This shell closes the front of a robot's hull against rain, carries its sensor unit, and lets a satellite receiver (28 x 40 mm, its antenna 4 mm high, on two 2.2 mm tapping screws 33 mm apart) see the sky; 25 a year. From the middle of the hull's underside, y forward, z up, x right seen from ahead, the 272 mm wide hull of 2 mm sheet, bent up at its sides with a 2 mm inner radius, ends at y 166 up to z 105, then slopes to y 138 at z 133, with M3 screws through its floor at x ±41 and ±73, y 161; the lid's lip lies on a 45° slope from y 145.5, z 177.5, with M3 screws 29.5 down it at x ±93 and ±127; this lip is aluminium and ends 38.5 down the slope, but 20 down between x ±74.5. The sensor unit, 186 x 71 and 14 deep, centres on x −8.5, z 73; from there its M2.5 screws are at x −81, 40 and 79, ±19.5 up, and its boards, 106 x 56 at x −21.5 and 25 x 40 at (60, −8), reach inside; tyres reach y 225.

A mould for 25 shells a year can't pay, and metal would blind the receiver, so I sinter it in PA12, with 2.5 mm walls and 5 mm cheeks.

The lid's slope runs on down at 45° to an upright face at y 203, 86 mm high. It takes the 71 mm sensor unit, whose front then ends at y 217, inside the tyres. A lower slope leads back to the belly.

A lip slides 6 mm into the hull's sides with 1 mm of play for sealing foam, and a 1 mm deep step along the top takes foam under the lid. The screws of hull, lid and sensor unit go into melted-in inserts, each in a boss of its own.

Two openings, 109 x 59 and 29 x 43 mm, let the unit's boards pass through with it. Two posts hold the receiver 10 mm under the upper slope, facing the sky through plastic.

The part in CadQuery (millimetres):

```python
"""Nose. It points to -y here, and z = 0 is the ground, 65 below the hull's underside."""

import math
import cadquery as cq

SIDES = (1, -1)
TAPPING_PILOT = 1.8
HULL_HALF, HULL_T, BELLY, HULL_TOP = 136, 2, 65, 242.5
WALL_X, FLOOR = HULL_HALF - HULL_T, BELLY + HULL_T
NOSE_Y, CHIN_Z, BROW_Z = 203, 99, 185  # the upright face between two 45 degree slopes
CHIN_Y, BROW_Y = NOSE_Y - (CHIN_Z - BELLY), NOSE_Y - (HULL_TOP - BROW_Z)
SEAM = ((166, BELLY), (166, 170), (138, 198), (138, HULL_TOP))  # y (counted forward), z where the nose meets the hull
HULL_END = SEAM[0][0]
SHELL_T, CHEEK_T, SHELL_LAP, SHELL_PLAY = 2.5, 5, 6, 1
LEDGE_SEAL = (2 * (HULL_HALF - 4), 4.5)
EDGE_R, CREASE_R = 4, 5
BELLY_SCREW_X, BELLY_SCREW_Y = (-73, -41, 41, 73), 161
LID_HALF = 139
LIP_SCREW_X, LIP_SCREW_S = (-127, -93, 93, 127), 29.5
BEZEL_AT = (-8.5, 138)
BEZEL_SCREWS = [(x, s * 19.5) for x in (-81, 40, 79) for s in SIDES]
CAMERA_X = -21.5
LAMP_X = (CAMERA_X - 36, CAMERA_X + 36)
WINDOW_AT = (60, -8)
LAMP_BOARD = (34, 56)
THERMAL_BOARD = (25, 40)
SMALL_BOARD_HOLES = [(0, s * 16.5) for s in SIDES]
GNSS_S, GNSS_DEPTH = 52, 10  # down the nose's slope, and under it
ROOT2 = math.sqrt(2)


def prism(points, half):
    """A side profile of (y, z) points, extruded to both sides."""
    return cq.Workplane("YZ").polyline(points).close().extrude(half, both=True)


def rod(plane, d, z0, z1, at):
    """Cylinders from z0 to z1 along the plane's normal at each (x, y)."""
    return cq.Workplane(plane).workplane(offset=z0).pushPoints(at).circle(d / 2).extrude(z1 - z0)


SLOPE = cq.Plane(origin=(0, -BROW_Y, HULL_TOP), xDir=(1, 0, 0), normal=(0, -1, 1))  # the nose's upper slope; its y runs uphill
BEZEL = cq.Plane(origin=(BEZEL_AT[0], -NOSE_Y, BEZEL_AT[1]), xDir=(1, 0, 0), normal=(0, -1, 0))
LIP_SCREWS = [(x, -LIP_SCREW_S) for x in LIP_SCREW_X]
LEDGE = (0, -SEAM[-1][0] - LEDGE_SEAL[1] / 2)


def end_shell():
    """The faceted shell, with a lip that slides into the hull."""
    back, lap_half, room_half = -HULL_END + 50, WALL_X - SHELL_PLAY, HULL_HALF - CHEEK_T
    shift = SHELL_T * math.tan(math.radians(22.5))
    side = [(back, BELLY), (-CHIN_Y, BELLY), (-NOSE_Y, CHIN_Z), (-NOSE_Y, BROW_Z), (-BROW_Y, HULL_TOP), (back, HULL_TOP)]
    shell = (
        prism(side, HULL_HALF)
        .edges("|X and (not >Y)").fillet(CREASE_R)
        .edges("(<X or >X) and (not >Y)").fillet(EDGE_R)
        .cut(prism([(-y, z) for y, z in SEAM] + [(0, HULL_TOP), (0, BELLY)], LID_HALF))
    )

    lip_top = HULL_TOP - EDGE_R
    seam = [(-y, min(max(z, FLOOR), lip_top)) for y, z in SEAM]
    lip = [(y - 2, z) for y, z in seam] + [(y + SHELL_LAP + 2 * (z == FLOOR), z) for y, z in reversed(seam)]
    shell = shell.union(prism(lip, lap_half))
    for s in SIDES:  # room for the hull's bends
        corner = (
            cq.Workplane("XZ", origin=(0, -HULL_END, 0))
            .polyline([(s * WALL_X, FLOOR), (s * (WALL_X - 2), FLOOR), (s * WALL_X, FLOOR + 2)])
            .close()
            .extrude(-20)
        )
        shell = shell.cut(corner)

    tongue = FLOOR + SHELL_T
    room = [(back, tongue), (-CHIN_Y + SHELL_T * ROOT2 - (tongue - BELLY), tongue), (-NOSE_Y + SHELL_T, CHIN_Z + shift),
            (-NOSE_Y + SHELL_T, BROW_Z - shift), (-BROW_Y + shift, HULL_TOP - SHELL_T), (back, HULL_TOP - SHELL_T)]
    shell = shell.cut(prism(room, room_half))

    belly_bosses = [(x, -BELLY_SCREW_Y) for x in BELLY_SCREW_X]
    blocks = (
        cq.Workplane("XY", origin=(0, 0, FLOOR))
        .pushPoints([(x, y - 3) for x, y in belly_bosses])
        .box(10, 14, 7.5, centered=(True, True, False))
        .edges("|Z").fillet(3)
    )
    ledge = cq.Workplane("XY", origin=(*LEDGE, HULL_TOP - SHELL_PLAY)).rect(*LEDGE_SEAL).extrude(SHELL_PLAY)
    return (
        shell.union(blocks)
        .cut(rod("XY", 4, FLOOR, FLOOR + 7.5, belly_bosses))
        .union(rod(SLOPE, 10, -8.5, -1, LIP_SCREWS))
        .cut(rod(SLOPE, 4, -7, 0, LIP_SCREWS))
        .cut(ledge)
    )


nose = (
    end_shell()
    .union(rod(BEZEL, 7.5, -7.5, -1, BEZEL_SCREWS))
    .cut(rod(BEZEL, 3.5, -6, 0, BEZEL_SCREWS))
)

# openings behind the bezel, the sensor unit's housing
openings = (
    cq.Workplane(BEZEL)
    .moveTo(CAMERA_X, 0)
    .rect(LAMP_X[1] - LAMP_X[0] + LAMP_BOARD[0] + 3, LAMP_BOARD[1] + 3)
    .moveTo(*WINDOW_AT)
    .rect(THERMAL_BOARD[0] + 4, THERMAL_BOARD[1] + 3)
    .extrude(-2 * SHELL_T)
    .edges("|Y").fillet(1.5)
)
nose = nose.cut(openings)

posts = [(-y, x - GNSS_S) for x, y in SMALL_BOARD_HOLES]  # for the satellite receiver
nose = (
    nose.union(rod(SLOPE, 5.5, -GNSS_DEPTH, -1, posts))
    .cut(rod(SLOPE, TAPPING_PILOT, -GNSS_DEPTH, -GNSS_DEPTH + 6.5, posts))
)

result = nose
```
